This is the outer half of a toy motor's housing. It covers the mainspring, bears one end of three shafts and keeps the housing shut for good. 50,000 a year, greased inside.

Origin on the winding shaft: x to the back, y up, z outward.

- It sits on a partition at z 1.5. The shared outline is x -15.5 to 9.5, y -13.6 to 11.2, corners R3, with the ribs, lip and hook that hold the toy's wooden shell.
- The shell's base has its underside at y -9.0 and a window from x -17.6 to 9.6. The lip hangs on a plate whose top is at y 7.0, in front of x -15.6, and the hook on one whose top is at y 15.5, behind x 5.3.
- A leg swings past at z 8.45.
- The partition's spring ring reaches 9.4 mm from the shaft, but only to x 8.15 at the back and no nearer than 2.4 mm to a dowel's axis. It goes up to z 6.75.
- Shafts: 2.0 across at the origin; 1.5 at (-5.79, ±6.89).
- Dowels: 1.8 across at (7.0, 8.7) and (-13.0, -11.1), up to z 3.8.
- The gear case has channels 3.4 wide at its top edge, x -7 and 1, and bottom edge, x -3.5. Each ends in a ledge at z -6.9 that faces away from you. Their outer walls stand 0.2 mm outside the outline at the mouth and 0.1 at the ledge. The partition is notched at the same places, 3.4 wide and 1.7 deep.

A sideways knock on the knob puts 36 N on the middle bearing.

The ledges in the gear case invite snap arms, and those close the housing without screws. I mould the cover in ABS, which bends enough for them and serves as a bearing when greased. Some oils and greases crack ABS, so the grease must be one that its maker clears for it, such as a silicone grease.

The arms carry on from the wall, 9.8 mm down to their tips, and thin from 1.2 to 1.0 mm. Each barb stands out 0.6 mm and must bend back by about 0.5. At 8.5 mm from the root that strains the arm by 1.5 x 1.1 x 0.5 / 8.5² = 1.1 %, safe for one closing. The barb's face is at z -7.05 and so has 0.15 mm of play behind the ledge.

The floor is 1.4 mm thick and ends at z 8.3, just inside the leg. The shaft holes have 0.08 mm of play and chamfered mouths for blind closing. That leaves the middle bearing 1.1 mm long: 36 / (2 x 1.1) = 16 MPa, which ABS bears. The side walls are 1.2 mm, drafted, and round bosses in two corners take the dowels.

CAD program (FreeCAD, mm):

```python
"""Spring case."""

import FreeCAD as App
import Part
from FreeCAD import Vector
from math import atan2, copysign, cos, degrees, radians, sin, sqrt, tan


def polar(radius, angle, centre=(0, 0)):
    return (centre[0] + radius * cos(radians(angle)), centre[1] + radius * sin(radians(angle)))


PLY = 2.0
BASE_Z = 12.0  # top of the base above the floor
REAR_LEDGE_H = 21.5  # heights of the plates' middles above the base
LOWER_GEAR = (12.5, 13.0)
WIND_Z = 19.0
SHAFT_D = 2.0
DRAFT = 0.6
PLAY = 0.2  # by which one dowel's hole is longer than it is wide
PIVOT_PLAY = 0.08  # on the diameter of each bearing of the gear train
END_PLAY = 0.15  # of the barbs behind their ledges
LEAD_IN = 0.3
MODULE = 0.3
MAIN_TEETH = 50
CAM_PINION = 10
CAM_WAY = 230.0
CAM_AT = polar(MODULE * (MAIN_TEETH + CAM_PINION) / 2, CAM_WAY)
UPPER_CAM_AT = (CAM_AT[0], -CAM_AT[1])
CASE_FRONT, CASE_REAR, CASE_BOTTOM, CASE_TOP = -15.5, 9.5, -13.6, 11.2  # from the winding shaft
CASE_HALF, CASE_FLOOR, CASE_SIDE, CASE_R, FLOOR_R = 8.3, 1.4, 1.2, 3.0, 0.4
CASE_MID = ((CASE_FRONT + CASE_REAR) / 2, (CASE_BOTTOM + CASE_TOP) / 2)
FLOOR = CASE_HALF - CASE_FLOOR  # inner face of each half's floor
SPRING_ROOM = 5.4
SPRING_RIM = FLOOR - SPRING_ROOM
DOWEL_INSET = 2.5
DOWEL_D = 1.8
DOWEL_BOSS_D = 3.8
DOWEL_PLAY = 0.08
DOWELS = [(CASE_REAR - DOWEL_INSET, CASE_TOP - DOWEL_INSET), (CASE_FRONT + DOWEL_INSET, CASE_BOTTOM + DOWEL_INSET)]
SNAP_W = 3.0
SNAP_BARB = 0.6
SNAP_GAP = 0.1
SNAP_LEAN = 0.08
SNAP_TAPER = 3.0
SNAP_T = 1.0  # at its tip
CATCH_Z = -FLOOR - END_PLAY
SNAPS = [((-7.0, CASE_TOP), 0), ((1.0, CASE_TOP), 0), ((-3.5, CASE_BOTTOM), 180)]
RIB_PROUD, RIB_T, LAND_H = 1.5, 1.2, 1.2
LIP_PROUD, HANGER_T, HANGER_R, HANGER_PLAY = 2.0, 1.5, 0.3, 0.1
RIB_TOP = BASE_Z - PLY - WIND_Z
LIP_FRONT = CASE_FRONT - LIP_PROUD
LIP_Y = BASE_Z + LOWER_GEAR[1] + PLY / 2 + HANGER_PLAY - WIND_Z
HOOK_Y = BASE_Z + REAR_LEDGE_H + PLY / 2 + HANGER_PLAY - WIND_Z
HOOK_THROAT = 5.2  # behind the winding shaft
CAM_SHAFT_D = 1.5


def corner_wire(corners, z, inset):
    """A closed wire through counterclockwise corners (x, y, radius), with every side moved inward."""
    spots = [Vector(x, y, z) for x, y, radius in corners]
    runs = []
    for i, (x, y, radius) in enumerate(corners):
        before = (spots[i] - spots[i - 1]).normalize()
        after = (spots[(i + 1) % len(spots)] - spots[i]).normalize()
        n1 = Vector(-before.y, before.x, 0)
        n2 = Vector(-after.y, after.x, 0)
        tip = spots[i] + (n1 + n2) * (inset / (1 + n1.dot(n2)))
        if radius == 0:
            runs.append((tip, None, tip))
            continue
        side = copysign(1, before.cross(after).z)  # 1 at an outer corner, -1 at an inner one
        r = radius - side * inset
        reach = r * tan(before.getAngle(after) / 2)
        start = tip - before * reach
        centre = start + n1 * (side * r)
        middle = centre + (tip - centre).normalize() * r
        runs.append((start, middle, tip + after * reach))
    edges = []
    for i, (start, middle, end) in enumerate(runs):
        edges.append(Part.LineSegment(runs[i - 1][2], start).toShape())
        if middle is not None:
            edges.append(Part.Arc(start, middle, end).toShape())
    return Part.Wire(edges)


def arc_wire(arcs, z):
    """A closed wire of arcs (centre, radius, start angle, end angle), with lines across the gaps."""
    runs = [[Vector(*polar(radius, angle, centre), z) for angle in (a0, (a0 + a1) / 2, a1)] for centre, radius, a0, a1 in arcs]
    edges = []
    for i, run in enumerate(runs):
        last = runs[i - 1][2]
        if last.distanceToPoint(run[0]) > 1e-6:
            edges.append(Part.LineSegment(last, run[0]).toShape())
        edges.append(Part.Arc(*run).toShape())
    return Part.Wire(edges)


def tapered(outline, z0, z1, angle=DRAFT):
    """The outline drawn from level z0 to z1, with draft."""
    inset = abs(z1 - z0) * tan(radians(angle))
    return Part.makeLoft([outline(z0, 0), outline(z1, inset)], True, True)


def lead_ins(holes, z, size):
    """Cones for the mouths of holes (centre, diameter) that begin at level z and run up."""
    return [Part.makeCone(diameter / 2 + size, diameter / 2, size, Vector(*at, z)) for at, diameter in holes]


def outer_outline(z, inset):
    """The case's outline with its ribs, lip and hook; the lip only to half its thickness."""
    return corner_wire([
        (CASE_FRONT, CASE_BOTTOM, CASE_R),
        (CASE_REAR, CASE_BOTTOM, CASE_R),
        (CASE_REAR, RIB_TOP - RIB_T, 0),
        (CASE_REAR + RIB_PROUD, RIB_TOP - RIB_T, 0),
        (CASE_REAR + RIB_PROUD, RIB_TOP, 0),
        (CASE_REAR, RIB_TOP, 0),
        (CASE_REAR, CASE_TOP, CASE_R),
        (HOOK_THROAT, CASE_TOP, HANGER_R),
        (HOOK_THROAT, HOOK_Y, HANGER_R),
        (CASE_REAR - LEAD_IN, HOOK_Y, 0),
        (CASE_REAR, HOOK_Y + LEAD_IN, 0),
        (CASE_REAR, HOOK_Y + HANGER_T, 0),
        (HOOK_THROAT - HANGER_T, HOOK_Y + HANGER_T, 0),
        (HOOK_THROAT - HANGER_T, CASE_TOP, HANGER_R),
        (CASE_FRONT, CASE_TOP, CASE_R),
        (CASE_FRONT, LIP_Y + HANGER_T / 2, 0),
        (LIP_FRONT, LIP_Y + HANGER_T / 2, 0),
        (LIP_FRONT, LIP_Y + LEAD_IN, 0),
        (LIP_FRONT + LEAD_IN, LIP_Y, 0),
        (CASE_FRONT, LIP_Y, HANGER_R),
        (CASE_FRONT, RIB_TOP + LAND_H, 0),  # bears on the front of the base's window
        (LIP_FRONT + LEAD_IN, RIB_TOP + LAND_H, 0),
        (LIP_FRONT, RIB_TOP + LAND_H - LEAD_IN, 0),
        (LIP_FRONT, RIB_TOP, 0),
        (LIP_FRONT - RIB_PROUD, RIB_TOP, 0),
        (LIP_FRONT - RIB_PROUD, RIB_TOP - RIB_T, 0),
        (CASE_FRONT, RIB_TOP - RIB_T, 0),
    ], z, inset)


def lip_outline(z, inset):
    """The upper part of the lip, which runs into the case's rounded corner."""
    x0, x1 = LIP_FRONT, CASE_FRONT + CASE_SIDE
    y0, y1 = LIP_Y + HANGER_T / 3, LIP_Y + HANGER_T
    return corner_wire([(x0, y0, 0), (x1, y0, 0), (x1, y1, 0), (x0, y1, 0)], z, inset)


def room_outline(z, inset):
    """The inside of a case half at its rim, less the corners that hold the dowels."""
    x, y = DOWELS[0]
    r = CASE_SIDE / 2  # where the dowel's boss meets the walls
    near = DOWEL_INSET - CASE_SIDE - r
    far = sqrt((DOWEL_BOSS_D / 2 + r) ** 2 - near ** 2)
    lean = degrees(atan2(near, far))
    half = [
        ((CASE_REAR - CASE_R, CASE_BOTTOM + CASE_R), CASE_R - CASE_SIDE - inset, -90, 0),
        ((x + near, y - far), r - inset, 0, 90 + lean),
        ((x, y), DOWEL_BOSS_D / 2 + inset, lean - 90, -180 - lean),
        ((x - far, y + near), r - inset, -lean, 90),
    ]
    # the other half is the same, turned half round
    other = [((2 * CASE_MID[0] - c[0], 2 * CASE_MID[1] - c[1]), radius, a0 + 180, a1 + 180) for c, radius, a0, a1 in half]
    return arc_wire(half + other, z)


def case_room(rim, floor):
    """The inside of a case half, rounded at its floor."""
    room = tapered(room_outline, rim, floor)
    return room.makeFillet(FLOOR_R, [e for e in room.Edges if e.BoundBox.ZMin > floor - END_PLAY])


def spring_room():
    return case_room(SPRING_RIM, FLOOR)


def dowel_holes():
    """A round hole and a short slot that points to it."""
    depth = CASE_HALF - SPRING_RIM
    radius = (DOWEL_D + DOWEL_PLAY) / 2
    hole = Part.makeCylinder(radius, depth, Vector(*DOWELS[0], SPRING_RIM))
    turn = degrees(atan2(DOWELS[0][1] - DOWELS[1][1], DOWELS[0][0] - DOWELS[1][0]))
    slot = arc_wire([
        (polar(PLAY / 2, turn, DOWELS[1]), radius, turn - 90, turn + 90),
        (polar(PLAY / 2, turn + 180, DOWELS[1]), radius, turn + 90, turn + 270),
    ], SPRING_RIM)
    return [hole, Part.Face(slot).extrude(Vector(0, 0, depth))]


SHAFT_HOLES = [((0, 0), SHAFT_D + PIVOT_PLAY), (CAM_AT, CAM_SHAFT_D + PIVOT_PLAY), (UPPER_CAM_AT, CAM_SHAFT_D + PIVOT_PLAY)]


def snap_arm():
    """An arm that carries on from the spring case's wall, with its barb toward +Y."""
    hook = [(-CASE_SIDE, SPRING_RIM), (-SNAP_T, -CASE_HALF), (0, -CASE_HALF), (SNAP_BARB, CATCH_Z - SNAP_GAP), (SNAP_BARB, CATCH_Z), (SNAP_LEAN, CATCH_Z), (0, SPRING_RIM)]
    points = [Vector(-SNAP_W, y, z) for y, z in hook]
    arm = Part.Face(Part.makePolygon(points + points[:1])).extrude(Vector(2 * SNAP_W, 0, 0))
    root = SNAP_W / 2
    tip = root - (SPRING_RIM + CASE_HALF) * tan(radians(SNAP_TAPER))
    sides = [(-root, SPRING_RIM), (-tip, -CASE_HALF), (tip, -CASE_HALF), (root, SPRING_RIM)]
    points = [Vector(x, -2 * SNAP_T, z) for x, z in sides]
    return arm.common(Part.Face(Part.makePolygon(points + points[:1])).extrude(Vector(0, 4 * SNAP_T, 0)))


case = tapered(outer_outline, SPRING_RIM, CASE_HALF)
case = case.fuse(tapered(lip_outline, SPRING_RIM, CASE_HALF)).removeSplitter()
case = case.cut(spring_room())
for at, diameter in SHAFT_HOLES:
    case = case.cut(Part.makeCylinder(diameter / 2, CASE_FLOOR, Vector(*at, FLOOR)))
for tool in lead_ins(SHAFT_HOLES, FLOOR, LEAD_IN) + dowel_holes():
    case = case.cut(tool)

# at each snap, on the case's outer face, with +Y outward
arm = snap_arm()
arms = []
for at, turn in SNAPS:
    place = App.Placement(Vector(*at, 0), App.Rotation(Vector(0, 0, 1), turn))
    arms.append(arm.transformed(place.toMatrix()))

result = case.multiFuse(arms).removeSplitter()
Part.show(result)
```
